In a toy quadcopter a battery pack slides in and out under loose wires and a circuit board. A partition must keep the two apart. Sizes in mm; z from the floor, y to the nose.
- Pack: top at z 18.3, up to x ±11.45, enters from the tail.
- Shell ribs outside x ±11.65, at y -24 and 5, support the partition at z 18.5 and clamp it at z 19.3.
- Hull outline outside, right half: (11.4, 25.6), (17.5, -5), (13.8, -32.8), (0, -35); wall 0.95.
- Screw bosses, 3.1 across, pass through at (±14.1, -5).
- Two screw heads, 2.7 across, hang to z 19.0 at (0, 12.3) and (0, -14).
- A connector 7.6 wide hangs through from y 15.8 forwards.
- Board underside at z 20.2; wires of 0.7 run beneath it.
- It drops in by hand before the shell closes. 200,000 needed a year.

The clamping ribs leave 0.8 mm, so this is a thin flat plate that must not sag onto the pack. It is injection moulded in polypropylene, which is light and lets the pack slide past easily.

Two stringers on top, 38 mm long and 0.75 mm high, stiffen it lengthwise. They end at z 20.05, just under the board, and so keep a room open for the 0.7 mm wires.

The outline stays 0.25 mm inside the hull wall. Slots 3.5 mm wide, open to the sides, fit round the two bosses and locate the plate without a fastener. Holes of 3.3 mm clear the screw heads. A notch, 8.1 mm wide, clears the connector, and the plate ends at y 18. The lower edges at the tail and round the holes have 0.3 mm chamfers, so the pack's nose cannot catch on them.

The part in CadQuery (millimetres):

```python
"""Bay roof."""

import cadquery as cq

SEAM = 18.5  # height of the parting between canopy and lower shell
WALL = 0.95
HULL = [(11.4, 25.6), (17.5, -5), (13.8, -32.8), (0, -35)]  # right half of the outline at the seam
BOSS_D = 3.1
BODY_SCREW = (14.1, -5)
BAY_ROOF_T, BAY_ROOF_FRONT, BAY_ROOF_PLAY, BAY_ROOF_LEAD, HEAD_HOLE = 0.8, 18, 0.25, 0.3, 3.3
STRINGER_X, STRINGER_YS, STRINGER_H = 5.5, (-24, 14), 0.75
BOARD_SCREWS = [(0, 12.3), (0, -14)]
HEADER_FRONT = 15.8
HEADER_L = 4.6
HEADER_W = 7.6


def plan(half, z=0, inset=0):
    """A symmetric outline from its right half, given from nose to tail."""
    points = [*((-x, y) for x, y in half if x), *half[::-1]]
    outline = cq.Workplane("XY", origin=(0, 0, z)).polyline(points).close()
    return outline.offset2D(-inset, "intersection") if inset else outline


def make_bay_roof():
    seam = cq.Workplane("XY", origin=(0, 0, SEAM))
    front = cq.Workplane("XY", origin=(0, BAY_ROOF_FRONT, SEAM)).box(
        50, 20, BAY_ROOF_T, centered=(True, False, False)
    )
    header = cq.Workplane("XY", origin=(0, HEADER_FRONT - BAY_ROOF_PLAY, SEAM)).box(
        HEADER_W + 2 * BAY_ROOF_PLAY, HEADER_L, BAY_ROOF_T, centered=(True, False, False)
    )
    head_holes = seam.pushPoints(BOARD_SCREWS).circle(HEAD_HOLE / 2).extrude(BAY_ROOF_T)
    bosses = (  # the canopy's bosses locate it
        seam.pushPoints([(side * (BODY_SCREW[0] + 2), BODY_SCREW[1]) for side in (-1, 1)])
        .slot2D(4 + BOSS_D + 0.4, BOSS_D + 0.4)
        .extrude(BAY_ROOF_T)
    )
    stringers = (  # stringers stiffen it and keep a room for the wires under the board
        cq.Workplane("XY", origin=(0, 0, SEAM + BAY_ROOF_T))
        .pushPoints([(side * STRINGER_X, sum(STRINGER_YS) / 2) for side in (-1, 1)])
        .slot2D(STRINGER_YS[1] - STRINGER_YS[0], BAY_ROOF_T, 90)
        .extrude(STRINGER_H)
    )
    return (
        plan(HULL, SEAM, WALL + BAY_ROOF_PLAY)
        .extrude(BAY_ROOF_T)
        .cut(front)
        .cut(header)
        .cut(head_holes)
        .faces("<Z")
        .edges("<Y or %CIRCLE")  # the tail and the head holes
        .chamfer(BAY_ROOF_LEAD)
        .cut(bosses)
        .union(stringers)
    )


result = make_bay_roof()
```
